Background: the crank spindle of a children's race bike turns in two sealed bearings. This part holds the one on the chain side in the frame.

- Datum: the middle plane of the frame's bottom bracket shell.
- The shell is 68 mm wide, with a 1.37 inch × 24 thread, left-hand on this side, 15 mm deep.
- The bearing, 17 × 30 × 7 mm, sits from 24 to 31 mm out. A shoulder on the spindle pushes it outwards.
- The 17 mm spindle passes through.
- Pedal and chain together load the bearing with 2,400 N across its axis.
- Nothing may stand further out than 44 mm, where the crank turns.
- It must come out for service after seasons of mud and hosing.

The bearing load is spread over 30 × 7 mm, about 11 MPa, so aluminium is strong enough. I turn the cup from 6061 and anodise it.

The seat opens inwards and is bored 0.01 mm under 30 mm, so the bearing is pressed in before the cup goes into the frame. A lip at 31 mm stops it from moving out under the spindle's push. The lip's 22 mm bore leaves 2.5 mm round the spindle. Between the seat and the thread's crest there is 2.4 mm of wall.

The thread reaches in to 22 mm, within the shell's 15 mm of tapping, and ends in a relief so that the flange pulls up flat on the shell's face. The flange is 40 mm across and 3.5 mm thick, and ends 37.5 mm out, well short of the crank. Four 3 mm holes in its face take a pin spanner for removal.

The part in OpenSCAD (millimetres):

```openscad
// Right bracket cup.

$fn = 96;

TIGHT = 0.005;
eps = 0.01;

SHELL_WIDTH = 68;
SHELL_THREAD = 34.8;
BEARING_Z = 24;
BB_CUP = [[SHELL_THREAD / 2 - 0.8, 22], [SHELL_THREAD / 2, 22.8], [SHELL_THREAD / 2, 32], [16.6, 32], [16.6, SHELL_WIDTH / 2], [20, SHELL_WIDTH / 2],
          [20, 37], [19.5, 37.5], [11, 37.5], [11, BEARING_Z + 7], [15 - TIGHT, BEARING_Z + 7], [15 - TIGHT, 22]];  // bearings 6903

// A piece turned about z. The outline [r, z] runs up the outside and down the bore.
module turned(outline) {
    rotate_extrude() polygon(outline);
}

// Four drilled holes, 3 mm across and 3 mm deep, with a conical bottom
module holes() {
    for (angle = [0 : 90 : 270])
        rotate(angle) translate([14.5, 0, 0])
            turned([[0, 37.5 + eps], [1.5, 37.5 + eps], [1.5, 34.5], [0, 33.6]]);
}

difference() {
    turned(BB_CUP);
    holes();
}
```
